Push rods move the foot of an exoskeleton, each through a small universal joint. The block at the joint's centre is to be designed; 20 a year.

All distances are from the joint's centre, in mm.
- Two yokes stand at right angles to each other, one from above and one from below. Each has 33 between its ears.
- Four hardened pins, 12.03 across and 15.5 long, lie on the two crossing axes and end at 22.5. They are put in from outside, through the ears, after the block is in place.
- An M3 x 22 countersunk screw runs down each pin, its head sunk in a 2.5 thick cap on the pin's end with its top at 25, and must hold the pin in.
- A 0.5 washer lies between block and each ear; leave 0.2 of end play on each axis.
- The rod pushes and pulls with up to 4.0 kN, while the joint swings up to 40° on one axis and 25° on the other.

A one-piece cross with turned journals couldn't be threaded into closed ears that already hold their bushes, so the block holds four separate pins. I mill it from 42CrMo4, which takes both the press fits and small threads.

It is a plus shape, 31.8 mm across. That is the 33 mm gap less two washers and 0.2 of play. The arms are 18 mm square round 12 mm bores, which leaves 3 mm of outer wall to grip each pin with 0.03 mm of interference. The thinnest spot is inside, at the bores' floors, where the edges of neighbouring bores come within 1.4 mm of each other. The hollow corners have a 5.5 mm radius, so a stout cutter can make them.

The bores end in floors 7 mm from the centre. Each pin seats there over a length of 8.9 mm and is screwed down on the floor, so its position doesn't depend on the press fit. The M3 tips stop 3 mm short of the centre, and so the four screws don't meet. Two core holes run right through, which lets them be drilled from two sides only.

CAD program (CadQuery, mm):

```python
"""Rod cross."""

import cadquery as cq

LEAD_IN = 0.5                                   # chamfer at every seat, pilot and shaft end
PITCH = {3: 0.5, 4: 0.7, 5: 0.8, 6: 1, 8: 1.25}
YOKE_GAP = 33
TRUNNION_BORE = 12
TRUNNION_FLOOR = 7                              # from the middle of the cross
TRUNNION_SCREW = 3
CROSS_PLAY = 0.1
THRUST_T = 0.5

reach = YOKE_GAP / 2 - THRUST_T - CROSS_PLAY
arm = TRUNNION_BORE * 0.75
thread_l = TRUNNION_FLOOR - 1.9
seat_l = reach - TRUNNION_FLOOR

piece = (
    cq.Workplane("XY")
    .box(2 * reach, 2 * arm, 2 * arm)
    .union(cq.Workplane("XY").box(2 * arm, 2 * reach, 2 * arm))
)

# Rounds the hollow corners of the plan, as the cutter leaves them.
inner = arm + 1
piece = (
    piece.edges("|Z")
    .edges(cq.selectors.BoxSelector((-inner, -inner, -inner), (inner, inner, inner)))
    .fillet(5.5)
)

# Bores that fit, with the threads in their floors.
for end in (">X", ">Y", "<X", "<Y"):
    piece = (
        piece.faces(end)
        .workplane(origin=(0, 0, 0))
        .cboreHole(TRUNNION_SCREW, TRUNNION_BORE, seat_l, seat_l + thread_l)
    )
for end in (">X", ">Y"):
    piece = (
        piece.faces(end)
        .workplane(origin=(0, 0, 0))
        .hole(TRUNNION_SCREW - PITCH[TRUNNION_SCREW])
    )
for end in (">X", ">Y", "<X", "<Y"):
    piece = piece.faces(end).edges("%CIRCLE").chamfer(LEAD_IN)

result = piece
```
